The turning top of an outrunner motor joins a ring of magnets to a shaft and a propeller. Heights count from the top of the upper bearing.

- A spring washer fills the first 0.8 mm above the bearing.
- The shaft has a 12.04 mm press seat from 1.3 to 11 mm, and above it a 16 mm head that bears down on this piece.
- The propeller's hub, 94 x 36 mm, sits at 11 mm and is held by four M4 screws on a 28 mm circle, at 45° to its length.
- Two M6 nuts, 10 mm across flats, hang under the hub on its long centre line, each 32 mm from the axis. They reach down to 2.4 mm, and the ends of their screws to 0 mm.
- The magnet ring is 104 mm outside and 101 mm inside, and its upper edge lies at -2 mm. It is bonded on.
- Magnets inside the ring, with their upper ends at -5 mm, face a 96 mm stator across 0.5 mm. The windings reach up to -1.5 mm.
- Lift is up to 190 N, torque 7.6 N m, speed 3,800 rpm.
- Air must reach the windings.
- Yearly need: 1,200.

Shaft bore and magnet seat must share one axis, or the 0.5 mm gap closes on one side. Both are turned in one chucking, in aluminium, which keeps the rotor light.

The ring slips over a spigot 100.94 mm across and rests under a rim of its own diameter. Torque loads that bond with only 7.6 / 0.0505 = 150 N.

A 38 mm boss rises to the hub. It gives 10.2 mm of depth for the reamed bore and the four M4 threads, so torque goes straight from bell to hub. The shaft's head rests on the boss and takes the lift, which spares the press fit.

Outside the boss the web is 4 to 5 mm thick. Six milled windows, between 26 and 45 mm from the axis, open it above the windings. The six spokes between them carry about 50 N each at full torque. The two windows under the hub's ends also take its M6 nuts, whose corners clear the inner edge by 0.2 mm.

CAD program (CadQuery, mm):

```python
"""Motor bell. The top of the upper bearing, from which the brief counts, is at z = 75."""

import math
import cadquery as cq

MOTOR_D, RING_WALL, RING_Z = 104, 1.5, (50, 73)
STATOR_D = 96
STATOR_Z = (54, 70)
BASE_TOP = 75
BEARING = (12, 24, 6)
WAVE = (12.2, 18, 0.2, 0.8)  # wave washer: bore, outside, sheet, working height
BELL_Z, BELL_RIM, BELL_TOP, BELL_BOSS = BASE_TOP + WAVE[3], 80, 86, 38
WINDOWS, WINDOW_RS, WINDOW_ANGLE, WINDOW_ROUND = 6, (26, 45), 40, 4.5
HUB_PCD = 28


def polar(radius, angle):
    return radius * math.cos(math.radians(angle)), radius * math.sin(math.radians(angle))


def bolt_circle(diameter):
    return [polar(diameter / 2, angle) for angle in (45, 135, 225, 315)]


def half_section(points):
    """The outline of a round piece, as (radius, height) points."""
    return cq.Workplane("XZ").polyline(points).close()


def bell_outside():
    r, spigot, boss = MOTOR_D / 2, MOTOR_D / 2 - RING_WALL - 0.03, BELL_BOSS / 2
    return [(spigot - 0.4, STATOR_Z[1] + 0.2), (spigot, STATOR_Z[1] + 0.6), (spigot, RING_Z[1]), (r, RING_Z[1]), (r, BELL_RIM - 1), (r - 1, BELL_RIM),
            (boss + 3, BELL_RIM + 1), (boss, BELL_TOP - 2), (boss, BELL_TOP)]


def bell_inside():
    bore, cup = BEARING[0] / 2, STATOR_D / 2 + 0.5
    return [(bore + 0.4, BELL_TOP), (bore, BELL_TOP - 0.4), (bore, BELL_Z), (cup, BELL_Z), (cup, STATOR_Z[1] + 0.2)]


def bell_window():
    inner, outer = WINDOW_RS
    half = WINDOW_ANGLE / 2
    return (
        cq.Workplane("XY", origin=(0, 0, BELL_Z))
        .moveTo(*polar(inner, -half))
        .lineTo(*polar(outer, -half))
        .threePointArc((outer, 0), polar(outer, half))
        .lineTo(*polar(inner, half))
        .threePointArc((inner, 0), polar(inner, -half))
        .close()
        .extrude(BELL_TOP - BELL_Z)
        .edges("|Z")
        .fillet(WINDOW_ROUND)
    )


bell = half_section(bell_outside() + bell_inside()).revolve(360, (0, 0, 0), (0, 1, 0))

window = bell_window()
for i in range(WINDOWS):
    bell = bell.cut(window.rotate((0, 0, 0), (0, 0, 1), i * 360 / WINDOWS))

bolt_holes = (
    cq.Workplane("XY", origin=(0, 0, BELL_Z))
    .pushPoints(bolt_circle(HUB_PCD))
    .circle(2)  # M4
    .extrude(BELL_TOP - BELL_Z)
)

result = bell.cut(bolt_holes)
```
